- A wall cabinet's loaded body swings on hinges at one side. At the other side this part must bring it to the right height as it shuts, and stop it from being lifted off its hinges while shut.
- Datum: rear face of the body's latch post, at mid-height. The post is steel tube 40 wide, wall 2.
- Fixed section: a 1.52 lip whose front face is 5 behind the datum when shut. It has a slot 12 wide and 22 high, centred on the post. There is free space behind it.
- The open body may sag by up to 3 at this edge.
- Load: at most 450 N, upward on the part.
- Sideways the two weldments may scatter by 3 each way.
- 3,000 a year, indoors, painted surroundings.

The part has to find a slot 3 mm too high, then fit it closely. So it is a tongue with two zones.

The first 8 mm from the post are a full 20 high. The lip lies 5 to 6.5 from the post when shut, so it sits on this zone, with 1 mm above and below. The remaining 16 taper by 12° a side to a tip about 13 high. The tip enters a slot that is up to 4.4 out of line and then rides up.

Thickness is 4.76, which leaves 3.6 free on each side in the slot.

Even with all 450 N at the tip, the root sees 450 × 24 / (4.76 × 20² / 6) = 34 MPa. S355 plate has ample reserve.

It is laser-cut with 3 mm tip corners, tumbled, butt-welded to the post and coated with the body.

CAD program (OpenSCAD, mm):

```openscad
/*
Pilot tongue, lying on its side.

X runs back from the post's rear face and Y up from mid-height; the post's centre is at Z = HEAVY_T / 2.
*/

$fn = 96;

HEAVY_T = 4.76;
PILOT_L = 24;
PILOT_H = 20;
PILOT_LEAD = 16;
PILOT_TAPER = 12;
TIP_R = 3;

tip_h = PILOT_H - 2 * PILOT_LEAD * tan(PILOT_TAPER);

// Centre height of the tip rounds, tangent to the end face and the tapered flanks
tip_y = tip_h / 2 + TIP_R * tan(PILOT_TAPER) - TIP_R / cos(PILOT_TAPER);

module tongue() {
    linear_extrude(HEAVY_T)
        hull() {
            translate([0, -PILOT_H / 2])
                square([PILOT_L - PILOT_LEAD, PILOT_H]);
            for (y = [-tip_y, tip_y])
                translate([PILOT_L - TIP_R, y])
                    circle(r = TIP_R);
        }
}

tongue();
```
